In each pole of a 12 kV vacuum circuit breaker, an insulating rod of cast epoxy moves the contact. This part joins the rod's upper end to the copper stem of the moving contact. Heights are from the rod's top face.

- Rod: 32 mm across at its top. The closed end of an earthed steel cup lies inside it, 67 mm down. This part is live, so at least 40 mm of solid resin must remain between the two.
- Stem: its end face is 28 mm up, with an M12 thread 25 mm deep. A 6 mm high M12 locknut tightens against that face and must be able to run back from it.
- Load: 2,440 N of push with the contacts closed. On opening it pulls with a jerk, against about 130 N of air pressure on the bellows.
- It must neither turn nor creep in the resin over 10,000 operations.
- Indoor air up to 40 °C.
- 6,000 a year.

The stud has to hold in brittle resin at one end and in a copper thread at the other. It is turned from C45 bar and zinc plated, and the rod is cast round it.

The body is 18 mm across and sits 26 mm deep in the rod. That leaves 67 - 26 = 41 mm of resin above the earthed cup, and 7 mm round the body. Under push, its end presses on the resin with 2,440 N / 254 mm² = 9.6 MPa. A groove 2 mm deep lets the resin lock it against pull, and a knurl stops it turning. At the groove 14 mm of steel remains, more than in the M12 thread, so the groove isn't the weak point.

The thread carries 2,440 N / 84 mm² = 29 MPa, which leaves plenty for the jerks. It enters the stem by 20 mm of the 25 available. Another 16 mm of thread lies below the stem: 6 for the locknut and 10 for running it back.

CAD program (build123d, mm):

```python
"""Rod stud. z = 0 is its lower end, 26 mm below the rod's top face; STUD_Z gives its two ends above the breaker's floor."""

from functools import cache
from build123d import *

STUD_Z = (196, 270)
STUD_D = 18
STUD_BODY = 34


def half_section(*points):
    """(radius, height) points of a turned piece."""
    with BuildSketch(Plane.XZ) as sketch:
        Polygon(*points, align=None)
    return sketch.sketch


def stud_section():
    """Knurled and grooved where the resin holds it; M12 above."""
    r, high = STUD_D / 2, STUD_Z[1] - STUD_Z[0]
    return half_section((0, 0), (r - 3, 0), (r, 3), (r, 8), (r - 2, 10), (r - 2, 15), (r, 17), (r, STUD_BODY), (6, STUD_BODY), (6, high - 1.2), (4.8, high), (0, high))


@cache
def make_rod_stud():
    with BuildPart() as stud:
        revolve(stud_section(), Axis.Z)
    return stud.part


result = make_rod_stud()
```
